We need a holder for the airspeed tube on the nose of a survey drone. The datum is the nose's flat front face, 18 mm across. A hole of 11.1 mm runs straight back from its middle and opens into the sensor's room 50 mm behind the face.

The tube is bought: 6 mm across and 104 mm long. Its tip must stand 83 mm ahead of the face, which puts its rear end 21 mm behind it. Its side holes sit 12 mm behind the tip and need at least 12 mm of bare tube behind them. Two 3 mm hoses, side by side, run from the sensor's room to the tube's rear end.

Air loads stay under 1 N; knocks in handling are what bend probes. It works outdoors, in dew and dust. We build 500 a year.

The tube has to stay straight after knocks, so the holder supports it over most of its length. Everything is round about one axis, which makes it a turned piece. I use 6061-T6 bar.

- **Spigot.** 11 mm across and 45 mm long, for the nose's 11.1 mm hole. It is glued in and ends 5 mm short of the sensor's room.
- **Shoulder.** 15 mm across, so it bears on the 18 mm face and sets the depth.
- **Cone.** It tapers from 15 to 10 mm and ends 56 mm ahead of the face. That leaves 15 mm of bare tube behind the side holes.
- **Bores.** A 6.1 mm bore holds the tube, glued in, over about 77 mm. From behind, an 8 mm bore, 24 mm deep, ends where the tube does and gives both hoses room. It leaves a wall of 1.5 mm in the spigot.

A 0.5 mm chamfer leads the spigot into the hole.

The model, in CadQuery:

```python
"""Probe holder. Along z, which points forward; its shoulder at z = 0 bears on the nose, and the hoses leave through its spigot."""

import math
import cadquery as cq

PLAY = 0.1
PROBE_OUT, PROBE_D, PROBE_COLLAR = 56, (10, 15), 4
PROBE_IN, PROBE_SPIGOT, HOSE_BORE = 45, 11, (8, 24)
PITOT_D = 6

(tip, root), (bore, depth) = PROBE_D, HOSE_BORE
point = bore / 2 * math.tan(math.radians(20))

holder = (
    cq.Workplane("XZ")
    .polyline([(0, -PROBE_IN), (PROBE_SPIGOT / 2 - 0.5, -PROBE_IN), (PROBE_SPIGOT / 2, 0.5 - PROBE_IN), (PROBE_SPIGOT / 2, 0), (root / 2, 0),
               (root / 2, PROBE_COLLAR), (tip / 2, PROBE_OUT - 0.5), (tip / 2 - 0.5, PROBE_OUT), (0, PROBE_OUT)])
    .close()
    .revolve(360, (0, 0, 0), (0, 1, 0))
)
hose_bore = (
    cq.Workplane("XZ", origin=(0, 0, -PROBE_IN))
    .polyline([(0, 0), (bore / 2, 0), (bore / 2, depth), (0, depth + point)])
    .close()
    .revolve(360, (0, 0, 0), (0, 1, 0))
)
pitot_bore = cq.Workplane("XY", origin=(0, 0, -PROBE_IN)).circle((PITOT_D + PLAY) / 2).extrude(PROBE_IN + PROBE_OUT)

result = holder.cut(hose_bore).cut(pitot_bore)
```
